At the lower end of a picker's arm, three things meet: the arm, the rod of the cylinder that moves it, and the wrist. One part has to join them. Coordinates are (x, y) from the wrist's axis, seen from above.

- Arm, from above: a profile from x = −6 to 18 and y = −16 to 16, with screw ports for M6 at (5, ±10.5).
- Piston rod, from above: M10 × 1.25 at (−2, 42), with a thin nut on either side. It pushes with up to 393 N and pulls with 330.
- Wrist housing, from below: top face from x = −18 to 32 and y = −26 to 31. M5 screws come up through it at (−11, ±20) and (25.5, ±14), and 4 mm dowels stand 8 proud at (0, ±19.5). Beyond y = −26 the housing rises as a wall.

The wrist must return to the same place after a repair. Quantity: 600 a year.

All three joints are parallel, so this is a flat plate, milled from 12 mm 6061 and anodised. It follows the housing's outline, 0.3 short of the wall, with a tongue that reaches out to the rod.

The rod pushes 26 mm outside the arm's edge: 393 N × 26 mm on a section 50 × 12 is under 10 MPa. The thickness is there for the joints. From above, a socket 2 deep locates the arm with 0.3 of play. From below, the M6 heads are sunk 6.5 so that the housing sits flat. That leaves 3.5 under the heads; a preload of 6.7 kN shears it with about 60 MPa.

The M5 threads have the full 12 mm. The dowels fit in reamed holes with a slip fit, so the wrist comes off and returns to its place. The rod has an 11 mm hole: it finds its own line before its nuts are tightened.

The part in build123d (millimetres):

```python
"""Foot plate. Joins arm, piston rod and wrist: a socket locates the arm, two dowels the housing. Origin in its underside."""

from build123d import *

LIFT_AT = (-2, 42)
ARM_FRONT = -6
ARM_BACK = 18
ARM_Y = 16
ARM_PORTS = [(5, -10.5), (5, 10.5)]
PLATE_T = 12
ARM_SOCKET, ARM_SOCKET_PLAY = 2, 0.3
HOUSING_X, HOUSING_Y, UPSTAND_Y = (-18, 32), (-38, 31), -26
HOUSING_SCREWS = [(x, side * y) for x, y in ((-11, 20), (25.5, 14)) for side in (-1, 1)]
HOUSING_DOWELS = [(0, -19.5), (0, 19.5)]
CLEAR = {3: 3.4, 4: 4.5, 5: 5.5, 6: 6.6, 8: 9, 10: 11}
SINK = {3: 6.5, 4: 8, 5: 10, 6: 11, 8: 15, 10: 17.5}
EASY = 0.02
X, Y, Z = Vector(1, 0, 0), Vector(0, 1, 0), Vector(0, 0, 1)
DOWN = (Align.CENTER, Align.CENTER, Align.MAX)
CUT = Mode.SUBTRACT


def facing(at, out, side=None):
    """A place whose z points along out."""
    return Plane(origin=at, z_dir=out, x_dir=side or (Y if abs(Vector(out).X) > 0.9 else X)).location


def holes(points, out, d, depth):
    """Holes in the face that looks along out."""
    with Locations(*(facing(p, out) for p in points)):
        Cylinder(d / 2, depth, align=DOWN, mode=CUT)


def counterbored(points, out, size, sink, depth):
    holes(points, out, SINK[size], sink)
    holes(points, out, CLEAR[size], depth)


def lead_in(points, out, d, size=0.5):
    with Locations(*(facing(p, out) for p in points)):
        Cone(d / 2, d / 2 + size, size, align=DOWN, mode=CUT)


def seat(points, out, d, depth):
    """A bored seat with its lead-in."""
    holes(points, out, d, depth)
    lead_in(points, out, d)


def outline(plane, *corners):
    """A sketch through corners (u, v) or (u, v, radius)."""
    with BuildSketch(plane) as sketch:
        Polygon(*(c[:2] for c in corners), align=None)
        for u, v, *radius in corners:
            if radius:
                fillet(sketch.vertices().sort_by_distance((u, v, 0))[0], radius[0])
    return sketch.sketch


def rounded(plane, at, width, height, radius):
    with BuildSketch(plane) as sketch:
        with Locations(at):
            RectangleRounded(width, height, radius)
    return sketch.sketch


def on_z(z, points):
    return [(x, y, z) for x, y in points]


ARM_SEAT = rounded(Plane.XY.offset(PLATE_T), ((ARM_FRONT + ARM_BACK) / 2, 0), ARM_BACK - ARM_FRONT + ARM_SOCKET_PLAY, 2 * ARM_Y + ARM_SOCKET_PLAY, 1.6)

(x0, x1), y0, y1 = HOUSING_X, UPSTAND_Y + 0.3, HOUSING_Y[1]
with BuildPart() as plate:
    extrude(outline(Plane.XY, (x0, y0, 2), (x1, y0, 2), (x1, y1, 4), (LIFT_AT[0] + 12, LIFT_AT[1] + 11, 8), (x0 + 4, LIFT_AT[1] + 11, 8), (x0, y1, 10)), amount=PLATE_T)
    extrude(ARM_SEAT, amount=-ARM_SOCKET, mode=CUT)
    counterbored(on_z(0, ARM_PORTS), -Z, 6, 6.5, PLATE_T)
    holes(on_z(0, HOUSING_SCREWS), -Z, 5, PLATE_T)
    seat(on_z(0, HOUSING_DOWELS), -Z, 4 + EASY, PLATE_T)
    holes([(*LIFT_AT, PLATE_T)], Z, CLEAR[10], PLATE_T)

result = plate.part
```
